This part unites a screen, facing back, with a camera board, facing forward, on a toy car's mast. Measure from the lens axis, at the screen's glass, with z forward and +x to the car's left. The screen is 52 x 36.4 x 2.4, and its flat tail comes forward at y = -16. The board is 55 x 39.5 x 1.6, with its front at z = 9, parts 3.3 high on its back and 2.7 holes at x = ±23.75, y = ±14.5. M2.5 screws pass through these and reach 3.4 beyond; they are undone for repairs. A USB-C socket opens 1.45 beyond the board's +x edge and a memory card ends 1.1 beyond its -x edge, both at y = 0. The mast's flat face lies at z = 9, below y = -22, with holes for M4 bolts at x = ±8, y = -26. A 2 N nudge may hit the lens.

Screen and board face opposite ways, so one floor between them can carry both. The ABS moulding is 9 thick. Its back has a pocket 2.4 deep, which sets the glass flush. The front bay is 5.4 deep and leaves 3.8 behind the board, 0.5 more than the tallest part there. A slot at y = -16 passes the screen's tail.

Four bosses carry the board. Their 3.2 holes take brass M2.5 inserts, melted in, because threads cut in ABS would wear with repeated repairs.

Both side openings are notches open to the front, so the mould needs no slides.

Below, a tab 39 wide reaches down to the bolts. It is cored from the front to 1.5 walls, and each bolt has its own boss over the full 9, so tightening doesn't crush the tab. The nudge acts 26 above the bolts: 52 N mm on two side walls 1.5 x 9 gives 52 / 40 = 1.3 MPa.

CAD program (build123d, mm):

```python
"""Module housing. The screen lies in its back (z = 0), the board in its open front; the tab below takes the mast bolts."""

from build123d import *

ENDS = (-1, 1)
DRAFT = 1
FINE_DRAFT = 0.6  # the front bay, the bolts' bosses and ribs, and the bores
PCB = 1.6
M4_HOLE = 4.3
RIB_T = 1
PITCH = 8
BRICK_W = 7.8
CASE_W, CASE_H, CASE_T, CASE_R, CASE_WALL = 58.5, 43, 9, 6, 1.5
LENS_RISE = 26  # above the mast bolts
TAB_W, TAB_R, TAB_BOSS_D = 39, 2, 7.4
SCREEN_W, SCREEN_H, SCREEN_T, SCREEN_PLAY = 52, 36.4, 2.4, 0.2
CASE_FLOOR = 3.6
FLEX_SLOT_W, FLEX_SLOT_H, FLEX_SLOT_Y = 14, 2.5, -16
SD_SLOT_W, SD_SLOT_Z, USB_SLOT_W = 16.4, 4.2, 10.4
POST_X, POST_Y = 23.75, 14.5
INSERT_HOLE_D, INSERT_HOLE_L, CASE_BOSS_D = 3.2, 4.05, 6.5  # the hole is 0.3 under the knurl, which the melt fills


def row(count, pitch):
    """Places at even steps about zero."""
    return [(i - (count - 1) / 2) * pitch for i in range(count)]


def corners(x, y):
    return [(i * x, j * y) for i in ENDS for j in ENDS]


POSTS = corners(POST_X, POST_Y)


def case_outline():
    with BuildSketch() as outline:
        RectangleRounded(CASE_W, CASE_H, CASE_R)
        with Locations((0, -LENS_RISE - BRICK_W / 2)):
            RectangleRounded(TAB_W, LENS_RISE, TAB_R, align=(Align.CENTER, Align.MIN))
        fillet([v for v in outline.vertices() if abs(abs(v.X) - TAB_W / 2) < 0.01 and abs(v.Y + CASE_H / 2) < 0.01], TAB_R)
    return outline.sketch


def case_notches():
    """For the memory card on the right and the USB-C plug on the left; both are open to the front."""
    with BuildPart() as notches:
        for side, width, floor, radius in ((-1, SD_SLOT_W, SD_SLOT_Z, 0.3), (1, USB_SLOT_W, CASE_FLOOR + 0.1, 1.5)):
            with BuildSketch(Plane.YZ.offset(side * CASE_W / 2)) as notch:
                with Locations((0, floor)):
                    Trapezoid(width, CASE_T, 90 + DRAFT, align=(Align.CENTER, Align.MIN))
                fillet(notch.vertices().group_by(Axis.Y)[0], radius)
            extrude(amount=2 * CASE_WALL, both=True)
    return notches.part


seat = CASE_T - PCB
bolts = [(x, -LENS_RISE) for x in row(2, 2 * PITCH)]
with BuildPart() as housing:
    with BuildSketch(Plane.XY.offset(CASE_T)):
        add(case_outline())
    extrude(amount=-CASE_T, taper=DRAFT)
    with BuildSketch(Plane.XY.offset(CASE_T)):
        RectangleRounded(CASE_W - 2 * CASE_WALL, CASE_H - 2 * CASE_WALL, CASE_R - CASE_WALL)
    extrude(amount=CASE_FLOOR - CASE_T, taper=FINE_DRAFT, mode=Mode.SUBTRACT)
    with BuildSketch():
        RectangleRounded(SCREEN_W + 2 * SCREEN_PLAY, SCREEN_H + 2 * SCREEN_PLAY, 0.4)
    extrude(amount=SCREEN_T, mode=Mode.SUBTRACT)
    with BuildSketch(Plane.XY.offset(CASE_T)):  # the tab is cored from the front
        with Locations((0, -CASE_H / 2)):
            RectangleRounded(TAB_W - 2 * CASE_WALL, LENS_RISE + BRICK_W / 2 - CASE_WALL - CASE_H / 2, 0.6, align=(Align.CENTER, Align.MAX))
    extrude(amount=CASE_WALL - CASE_T, taper=DRAFT, mode=Mode.SUBTRACT)
    with BuildSketch(Plane.XY.offset(CASE_T)):  # a boss for each bolt, with a rib to the wall above
        with Locations(*bolts):
            Circle(TAB_BOSS_D / 2)
    extrude(amount=CASE_WALL - CASE_T, taper=-FINE_DRAFT)
    with BuildSketch(Plane.XY.offset(CASE_T)):
        with Locations(*bolts):
            Rectangle(RIB_T, LENS_RISE - CASE_H / 2 + CASE_WALL / 2, align=(Align.CENTER, Align.MIN))
    extrude(amount=CASE_WALL - CASE_T, taper=-FINE_DRAFT)
    with BuildSketch(Plane.XY.offset(CASE_FLOOR)):  # bosses, run into the side walls
        for x, y in POSTS:
            with Locations((x, y)):
                Circle(CASE_BOSS_D / 2)
                Rectangle(CASE_W / 2 - POST_X - CASE_WALL / 2, CASE_BOSS_D / 2, align=(Align.MIN if x > 0 else Align.MAX, Align.CENTER))
    extrude(amount=seat - CASE_FLOOR, taper=DRAFT)
    with BuildSketch(Plane.XY.offset(seat)):
        with Locations(*POSTS):
            Circle(INSERT_HOLE_D / 2)
    extrude(amount=-INSERT_HOLE_L, taper=FINE_DRAFT, mode=Mode.SUBTRACT)
    with BuildSketch():
        with Locations(*bolts):
            Circle(M4_HOLE / 2)
    extrude(amount=CASE_T, taper=-FINE_DRAFT, mode=Mode.SUBTRACT)
    with BuildSketch():
        with Locations((0, FLEX_SLOT_Y)):
            SlotOverall(FLEX_SLOT_W, FLEX_SLOT_H)
    extrude(amount=CASE_FLOOR, mode=Mode.SUBTRACT)
    add(case_notches(), mode=Mode.SUBTRACT)

result = housing.part
```
